Under an opening of 121 × 111 in a 5 mm stainless deck, a flush lid of 120 × 110 needs a ledge to rest on and seal against, as drinks are spilt above live electrics. The lid has four M3 screws at 100 × 92 about its centre, each with a nylon patch all round that seals its thread; a 2 mm O-ring in a 2.7 wide groove of its underside should run inside those screws. A hand must reach fuses and a plug through at least 85 × 75. Cables pass 7 below the deck, and a frame rail lies 82 to one side of the centre. It bears the lid and the seal's squeeze, no payload. One per vehicle, 150 a year.

A flat frame joined watertight to the deck's underside closes the path round the lid. It is laser-cut from 3 mm stainless 304, the deck's own material, so it can be TIG welded all round and needs no paint at the sealing face.

Outside it measures 144 × 134, which laps the deck by 11.5 on every side and leaves room for that weld. The opening is 108 × 98, so the lid's edge rests on a ledge 6 wide: enough for the O-ring's groove, with metal on both sides of it.

The corners decide the seal. With a radius of 30, the opening's edge stays 7.5 from each screw's centre, so the ring can pass inside the screws in a gentle bend. With sharp corners the screws' centres would lie 4 and 3 inside the opening's edges, with no metal to hold them. The four M3 threads get six turns in 3 mm. They go right through the plate outside the ring, so there the patches on the screws keep the water out. The plate stays clear of the cables.

CAD program (CadQuery, mm):

```python
"""Hatch seat."""

import cadquery as cq

HATCH_PITCH = (100, 92)
SEAT, SEAT_OPENING, SEAT_T = (144, 134), (108, 98, 30), 3

width, height, radius = SEAT_OPENING
opening = cq.Workplane("XY").rect(width, height).extrude(SEAT_T).edges("|Z").fillet(radius)

seat = (
    cq.Workplane("XY")
    .rect(*SEAT)
    .extrude(SEAT_T)
    .edges("|Z")
    .fillet(8)
    .cut(opening)
    .faces(">Z")
    .workplane(origin=(0, 0, SEAT_T))
    .rarray(*HATCH_PITCH, 2, 2)
    .hole(3)
)

result = seat
```
